Please design the padding for a rigid thigh cuff on a walking robot. The cuff is a bent steel strip, 60 mm wide. Along its inner face it has a 40 mm straight, a 90° bend of 62 mm inside radius, then a 44 mm straight that widens to 86 mm. A 70 mm wide strap passes through a slot in that second straight, between 7 and 13 mm from its end, and must run freely.

Thighs from 115 to 190 mm across lie in it, through thin clothing. The leg drive can press the thigh against it with about 1,000 N for a moment, thousands of times a day. Patients may feel no steel edge. It stays on the cuff for good. 120 a year.

The pad only has to soften a shape that the steel already gives, so it is padded cloth, 6 mm thick, cut flat and glued in. At this number a knife and a template are enough; a moulded pad would need a tool.

Bent into the cuff, its outer face has the strip's 62 mm radius and its inner face 56. It covers both straights and the bend, and stands 13 mm beyond the steel at each end. On the second straight the glue stops after 30 mm, 14 from the steel's end and so 1 mm before the slot. The last 27 mm stay unglued, as a flap with a smooth back, and the strap runs between flap and steel to its slot.

The width is 112 mm along its whole length. That stands 26 mm beyond the 60 mm strip on each side and 13 beyond its wide end, so there the thigh meets cloth and not a steel edge. At 86 mm it would only be flush with the steel at the wide end. The flat blank is about 203 mm long.

The thickest thigh sets the length. At 190 mm across it bears on the second straight 95 mm from the corner where the two padded faces would meet. The steel ends at 100 mm; a pad that stopped before the slot would end at 56 + 30 = 86 mm, and this thigh would lie over the bare tip, with only the strap between. So the pad's second straight is 57 mm long and ends at 56 + 57 = 113 mm. That is still within the width of the thinnest thigh, 115 mm, so the flap doesn't stand out toward the other leg. On the first straight the thick thigh bears 95 mm out too, and there the steel ends at 56 + 40 = 96 mm. A pad that ended with it would leave the steel's edge 1 mm away with no cloth beyond it, so the pad's first straight is 53 mm long and ends at 109 mm.

CAD program (FreeCAD, mm):

```python
"""Thigh liner."""

import math
import FreeCAD as App
import Part
from FreeCAD import Vector

HOOPS = {"thigh": [40, (90, 62), 44], "calf": [45, (90, 48), 52], "ankle": [40, (90, 40), 46]}  # each a padded vee, for limbs 115 to 190, 85 to 170 and 70 to 140 across
LINER_T = 6
LINER_OVER = 13  # how far the cloth stands beyond the steel's ends and its wide sides
CUFF_STRAP_W = 70
STRAP_SLOT = 10
HOOP_END_W = CUFF_STRAP_W + 16


def fold(thickness, path, width):
    """A strip that starts along x at the origin; the bend turns it up."""
    first, (angle, radius), last = path
    y = -width / 2
    centre = Vector(first, y, radius + thickness)

    def on_bend(r, turn):
        a = math.radians(turn)
        return centre + Vector(r * math.sin(a), 0, -r * math.cos(a))

    a = math.radians(angle)
    run = Vector(last * math.cos(a), 0, last * math.sin(a))
    outer = [on_bend(radius + thickness, turn) for turn in (0, angle / 2, angle)]
    inner = [on_bend(radius, turn) for turn in (0, angle / 2, angle)]
    start_under, start_top = Vector(0, y, 0), Vector(0, y, thickness)
    end_under, end_top = outer[2] + run, inner[2] + run

    section = Part.Wire([
        Part.LineSegment(start_under, outer[0]).toShape(),
        Part.Arc(*outer).toShape(),
        Part.LineSegment(outer[2], end_under).toShape(),
        Part.LineSegment(end_under, end_top).toShape(),
        Part.LineSegment(end_top, inner[2]).toShape(),
        Part.Arc(inner[2], inner[1], inner[0]).toShape(),
        Part.LineSegment(inner[0], start_top).toShape(),
        Part.LineSegment(start_top, start_under).toShape(),
    ])
    return Part.Face(section).extrude(Vector(0, width, 0))


def liner_fold(limb):
    first, (angle, radius), last = HOOPS[limb]
    return [first, (angle, radius - LINER_T), last - STRAP_SLOT - 4]


thickness = LINER_T
first, bend, glued = liner_fold("thigh")  # the glue stops just before the strap's slot
path = [first + LINER_OVER, bend, glued + STRAP_SLOT + 4 + LINER_OVER]  # the rest is a loose flap over the slot and the steel's end
width = HOOP_END_W + 2 * LINER_OVER

piece = fold(thickness, path, width)

result = piece.translated(Vector(-LINER_OVER, 0, 0))  # the origin lies at the steel's end
Part.show(result)
```
